On a syringe dispenser the user's finger slider sits outside the housing and the rack it moves sits inside. This block joins them through a slot. Distances are from the rack's front face, outward.

- Rack: two M2 threads, 4.6 mm apart side by side. Screws are 5 mm long with 4 mm heads, and may enter the rack by at most 2.4 mm.
- It travels 49.5 mm through a slot 9.2 mm wide, and for about the first 24 mm also between two rails 9 mm apart.
- Slider: two flexible loops, 8.4 mm apart and 8.6 mm wide, lie above and below the block. Each is 1.2 mm thick and has an eye 4.8 mm wide, from 1.75 to 3.65 mm. The slider's inner face is at 8.9 mm.
- The slider must push on by hand, hide the screws, and come off for service.
- Up to 60 N up or down.
- 10,000 a year.

The block runs close to the rails and holds a snap, so I mould it in acetal, which slides well and keeps its size. It is 8.6 mm wide, which leaves 0.2 mm a side between the rails, and 8.4 mm high to fill the space between the loops.

The floor is 2.6 mm thick: a 5 mm screw then enters the rack by 2.4 mm. In front of it a channel 5 mm high takes the screw heads and leaves an arm of about 1.6 mm above and below. The arms reach 8.9 mm to the slider's inner face, so they carry the loops along their whole length.

A hook on top and another underneath, 4.5 mm wide and 0.55 mm high, catch in the eyes. They slope toward the slider, so the loops ride up and drop over. Their backs slope too, at 45°, from 2 mm at the block's face to a crest at 2.55 mm. The mould parts at that crest, so the hooks need no slides.

The backs slope so that the slider comes off for service: flat ones would lock against a pull, and the loops lie too close on the block for a blade to get under. To pass the crest, each loop bends 0.5 mm over the 7.15 mm from the slider's inner face to the eye's edge, which takes some 12 N in ABS. With friction of 0.25 the slope makes that 12 × 1.25 / 0.75 = 20 N, so a firm pull, some 40 N, frees both loops. Draw the slider up a little first: at the bottom of its travel the lower loop stands on the slot's end and can't bend.

A sloped back holds less than a flat one. 60 N on the slider's outer edge also tips it against one hook, and whether the hook holds then must be tried on the first mouldings.

CAD program (build123d, mm):

```python
"""Slider block. Screwed to the rack through the body's slot; the slider snaps over its two hooks and hides the screws."""

from build123d import *

DRAFT = 0.6
FRONT = 20
RACK_X = 10.7
RACK_THICK = 3
SLIDER_HOLLOW = 2.5
HOOK_X = 2
HOOK_WIDTH = 4.5
HOOK_HEIGHT = 0.55
BLOCK_WIDTH, BLOCK_HEIGHT, BLOCK_FLOOR, BLOCK_SCREW_D, BLOCK_SCREW_Y = 8.6, 8.4, 2.6, 2, 2.3
RACK_FRONT = RACK_X + RACK_THICK
SLIDER_X = FRONT + 0.1
CREST_X = HOOK_X + HOOK_HEIGHT  # the hooks' backs rise to it at 45 degrees, so that a firm pull frees the slider; the mould parts here


def drafted(sketch, ahead, behind=0, angle=DRAFT):
    """A sketch on a parting plane, drawn out from it one or both ways, with draft."""
    solids = []
    for face in sketch.faces():
        for way, depth in ((face.normal_at(), ahead), (-face.normal_at(), behind)):
            if depth:
                prism = Solid.extrude(face, way * depth)
                sides = [f for f in prism.faces() if abs(f.normal_at().dot(way)) < 0.5]
                solids.append(prism.draft(sides, Plane(face.center(), z_dir=way), angle))
    return solids


front, half = SLIDER_X + SLIDER_HOLLOW - RACK_FRONT, BLOCK_HEIGHT / 2
with BuildPart() as block:
    with BuildSketch(Plane.YZ.offset(CREST_X), mode=Mode.PRIVATE) as section:
        RectangleRounded(BLOCK_WIDTH, BLOCK_HEIGHT, 0.4)
    add(drafted(section.sketch, front - CREST_X, CREST_X))
    with BuildSketch(Plane.XZ):
        Polygon((HOOK_X - 0.5, half - 0.5), (HOOK_X + 2.3, half - 0.5), (CREST_X, half + HOOK_HEIGHT), align=None)
        mirror(about=Plane.XZ)
    extrude(amount=HOOK_WIDTH / 2, both=True)
    with BuildSketch(Plane.XZ) as channel:
        Polygon((BLOCK_FLOOR, 1.7 - half), (front, 1.5 - half), (front, half - 1.5), (BLOCK_FLOOR, half - 1.7), align=None)
        fillet(channel.vertices().group_by(Axis.X)[0], 0.4)
    extrude(amount=BLOCK_WIDTH, both=True, mode=Mode.SUBTRACT)
    with BuildSketch(Plane.YZ):
        with Locations((BLOCK_SCREW_Y, 0), (-BLOCK_SCREW_Y, 0)):
            Circle(BLOCK_SCREW_D / 2 + 0.15)
    extrude(amount=BLOCK_FLOOR, mode=Mode.SUBTRACT)

result = block.part
```
